A field robot's wheel axle is driven by roller chain inside a closed leg. This part takes the chain's pull to the axle.

- Chain: 06B-1, from a 12-tooth sprocket 304 mm away. The axle must turn at half that sprocket's speed.
- Axle: 25 mm, with a parallel key 8 wide and 16 long.
- It sits between two bearings whose facing sides are 16 mm apart, and keeps them at that distance. Their inner rings are 33.6 mm across; nothing may rub on the seals or outer rings.
- The chain runs midway between the bearings, in a slot 17 mm wide that reaches 47 mm below the axle's centre. The leg's walls close the slot at both sides, 42 mm from that centre.
- Peak torque 115 N m, in both directions, with grease and some dirt.
- 40 a year.

Half speed from 12 teeth means 24, which gives a pitch circle of 73 mm and tips at 76.8. The chain's plates reach 4.1 mm past the pitch circle, so with the chain on it is 81.2 mm across. That clears each wall of the leg by 1.4 mm, and the slot's floor by over 4 mm.

The hub is the full 16 mm wide, so it spaces the bearings itself. Its last millimetre at each end steps down from 42 to 32 mm, and so touches only the inner rings. The teeth are 5.3 mm wide and narrow toward their tips, which helps the chain to drop on.

At peak torque the key pushes with 115 / 0.0125 = 9.2 kN. Over the 16 × 3 mm where the key bears on the hub that is about 190 MPa, which C45 takes, so the keyway runs the whole width. But it is 3.3 mm deep, which puts its corners 16.3 mm from the centre, outside the 16 mm radius of the stepped ends. A plain keyway breaks through there and leaves a sliver 0.2 mm thick at each end, which can come off beside the bearing. So the keyway is opened outward through the last millimetre at each end, 8 mm wide; the rest of the step still spaces the bearings. The blank is turned from bar, the teeth are milled and the keyway is broached, then opened at both ends with an 8 mm end mill.

CAD program (build123d, mm):

```python
"""Wheel sprocket."""

import math
from build123d import *

LEAD_IN = 0.5
X = Vector(1, 0, 0)
SPROCKET_W = 16
BALL_BORE = 25
SPROCKET_KEY = (8, 7, 16)
CHAIN_PITCH = 9.525
CHAIN_ROLLER = 6.35
TOOTH_W = 5.3
BIG_TEETH = 24
SPROCKET_HUB = 32


def polar(r, angle):
    return r * math.cos(math.radians(angle)), r * math.sin(math.radians(angle))


def outline(*corners):
    """A polygon's face; a corner (x, y, r) is rounded."""
    with BuildSketch(mode=Mode.PRIVATE) as sketch:
        with BuildLine():
            Polyline(*[corner[:2] for corner in corners], close=True)
        make_face()
        for x, y, r in [corner for corner in corners if len(corner) > 2]:
            fillet(sketch.vertices().sort_by_distance((x, y, 0))[0], r)
    face = sketch.sketch.face()
    return face if face.normal_at().Z > 0 else -face


def turned(*profile):
    """The half section (radius, z) of a round piece, ready to revolve about z."""
    return Plane.XZ * outline(*profile)


def pitch_radius(teeth):
    return CHAIN_PITCH / 2 / math.sin(math.pi / teeth)


def tip_radius(teeth):
    return round(pitch_radius(teeth) + 0.3 * CHAIN_ROLLER, 1)


def tooth_gap(teeth):
    """ISO 606 gap on +x: points along the roller's seat and up one flank, past the tips."""
    seat, flank, half = 0.505 * CHAIN_ROLLER, 0.12 * CHAIN_ROLLER * (teeth + 2), 70 - 45 / teeth
    roller = Vector(pitch_radius(teeth), 0)
    centre = roller + Vector(polar(seat + flank, 180 - half))
    on_flank = [centre + Vector(polar(flank, -half + math.degrees(run / flank))) for run in (0, 2, 4)]
    return roller - X * seat, *on_flank


def tooth_gaps(teeth):
    floor, end, mid, tip = tooth_gap(teeth)
    with BuildSketch(mode=Mode.PRIVATE) as gap:
        with BuildLine():
            ThreePointArc(end, mid, tip)
            Line(tip, (tip.X + 2, 0))
            mirror(about=Plane.XZ)
            ThreePointArc(end, floor, (end.X, -end.Y))
        make_face()
    return [Rot(0, 0, 360 * k / teeth) * gap.sketch.face() for k in range(teeth)]


TOOTH_EASE = (3, 0.8)  # the teeth narrow toward their tips
SPROCKET_BORE, SPROCKET_KEY_TOP = BALL_BORE, BALL_BORE / 2 + 3.3
SPROCKET_BOSS = 42  # the hub steps down from this to touch the bearings' inner rings only
SPROCKET_FACE = [(SPROCKET_HUB / 2, SPROCKET_W / 2), (SPROCKET_HUB / 2, SPROCKET_W / 2 - 1), (SPROCKET_BOSS / 2, SPROCKET_W / 2 - 1), (SPROCKET_BOSS / 2, TOOTH_W / 2),
                 (tip_radius(BIG_TEETH) - TOOTH_EASE[0], TOOTH_W / 2), (tip_radius(BIG_TEETH), TOOTH_W / 2 - TOOTH_EASE[1])]

half = [(SPROCKET_BORE / 2, SPROCKET_W / 2 - LEAD_IN), (SPROCKET_BORE / 2 + LEAD_IN, SPROCKET_W / 2), *SPROCKET_FACE]
with BuildPart() as sprocket:
    revolve(turned(*half, *[(r, -z) for r, z in reversed(half)]))
    extrude(tooth_gaps(BIG_TEETH), TOOTH_W, both=True, mode=Mode.SUBTRACT)
    with Locations((SPROCKET_KEY_TOP / 2, 0, 0)):
        Box(SPROCKET_KEY_TOP, SPROCKET_KEY[0], SPROCKET_W, mode=Mode.SUBTRACT)
    with Locations(*[(0, 0, side * (SPROCKET_W - 1) / 2) for side in (-1, 1)]):  # opens the keyway through the stepped ends, where it would leave a sliver
        Box(SPROCKET_HUB / 2 + 1, SPROCKET_KEY[0], 1, align=(Align.MIN, Align.CENTER, Align.CENTER), mode=Mode.SUBTRACT)

result = sprocket.part
```
